A plush cub worn on the hand holds a small oximeter in a tray that goes in from below. This lid stays in the cub and closes the tray. Heights are from the tray's skin face; x and y from its middle.

- Tray: 88 x 40 mm, corner radius 5, rim at 10.8 mm. A foam ring on the rim should be 0.7 mm thick when closed.
- Tray bosses at (±38.5, 0) end at 4 mm. Tapping screws of 2.2 mm come up through them to 8.5 mm.
- The circuit board's top is at 3.5 mm. Pins of 2 mm pass it at (-29.5, 13.5) and (-0.5, -13.5), up to 4.8 mm. The lid must hold the board down.
- A copper foil on foam over the 20 x 32 mm cell, centred at x = 19, must be held at 9.8 mm.
- The cub's belly cloth is 1 mm thick, from 0 to 1 mm, with an 88.6 x 40.6 mm opening. The lid is sewn to it.
- Sweat; five a year.

The lid is a hood over the tray, and everything it must press on hangs from its ceiling. Posts and a pad of three different lengths in a thin shell suit printing in PA12 powder, and five a year would not pay for a mould.

Walls and top are 1.5 mm, with 0.3 mm of play round the tray. The ceiling is at 11.5 mm, which leaves the foam ring its 0.7 mm. Two 6 mm posts meet the tray's bosses at 4 mm. They stop the screws from crushing the foam, and each has a 1.7 mm pilot hole 6 mm deep, of which the screw uses 4.5 mm.

Two 5 mm posts end on the board at 3.5 mm, with 2.4 mm bores over the pins. A 20 x 32 mm pad reaches down to 9.8 mm and holds the foil on the cell.

A brim 4 mm wide and 1.5 mm thick lies on the inside of the cloth. Eighteen 1.5 mm holes along its two long sides take the thread.

The part in OpenSCAD (millimetres):

```openscad
// Oximeter lid. A hood whose brim is sewn to the cub's belly; two posts hold the board down on the tray's pins, and a pad presses the upper electrode and its foam on the cell.

$fn = 96;
eps = 0.01;

POST_D = 5;
SMALL_PILOT = 1.7;
SMALL_CLEAR = 2.4;
PLAY = 0.3;
LEAD_IN = 0.3;
STRING_HOLE = 1.5;
FLEECE = 1;
CASE = [88, 40, 13];
CASE_WALL = 1.5;
CASE_BRIM = 4;
CASE_RADIUS = 5;
CASE_SCREWS = [[-38.5, 0], [38.5, 0]];
CASE_BOSS = 4;
OXI_AT = [-15, 0, CASE_WALL + 1];
OXI_T = 1;
OXI_HOLES = [[-14.5, 13.5], [14.5, -13.5]];
GASKET_SQUEEZE = 0.3;
ELECTRODE_X = 19;
ELECTRODE = [26, 32, 0.3];
CELL = [20, 32, 5];  // pouch cell 502030
CELL_PAD_T = 1.5;

HOOD = PLAY + CASE_WALL;
TRAY_TOP = CASE[2] - CASE_WALL;
CELL_Z = CASE_WALL + ELECTRODE[2] + CELL_PAD_T;
AIR_Z = CELL_Z + CELL[2] + CELL_PAD_T - GASKET_SQUEEZE;
OXI_PINS = [for (p = OXI_HOLES) [OXI_AT[0] + p[0], OXI_AT[1] + p[1]]];

// The room of a blind hole that goes up from z = 0, with its lead-in.
module pilot(d, depth) {
    rotate_extrude()
        polygon([
            [0, -eps], [d / 2 + LEAD_IN, -eps], [d / 2 + LEAD_IN, 0],
            [d / 2, LEAD_IN], [d / 2, depth], [0, depth]
        ]);
}

// The outline of the oximeter's tray, grown by a margin.
module round_case(margin, z) {
    translate([0, 0, z[0]])
        linear_extrude(z[1] - z[0])
            offset(r = CASE_RADIUS + margin)
                square([CASE[0] - 2 * CASE_RADIUS, CASE[1] - 2 * CASE_RADIUS], center = true);
}

// A post that hangs from the ceiling down to z, with a blind hole in its end.
module post(d, z, hole_d, depth) {
    translate([0, 0, z])
        difference() {
            cylinder(d = d, h = TRAY_TOP - z + eps);
            pilot(hole_d, depth);
        }
}

module hood() {
    difference() {
        union() {
            round_case(HOOD, [FLEECE, CASE[2]]);
            round_case(HOOD + CASE_BRIM, [FLEECE, FLEECE + CASE_WALL]);
        }
        round_case(PLAY, [0, TRAY_TOP]);
        for (x = [-40:10:40], side = [-1, 1])
            translate([x, side * (CASE[1] + 2 * HOOD + CASE_BRIM) / 2, FLEECE - eps])
                cylinder(d = STRING_HOLE, h = CASE_WALL + 2 * eps);
    }
}

module electrode_pad() {
    z = AIR_Z + ELECTRODE[2];
    translate([ELECTRODE_X - CELL[0] / 2, -CELL[1] / 2, z])
        cube([CELL[0], CELL[1], TRAY_TOP - z + eps]);
}

union() {
    hood();
    electrode_pad();
    for (p = CASE_SCREWS)
        translate(p) post(6, CASE_BOSS, SMALL_PILOT, 6);
    for (p = OXI_PINS)
        translate(p) post(POST_D, OXI_AT[2] + OXI_T, SMALL_CLEAR, 3);
}
```
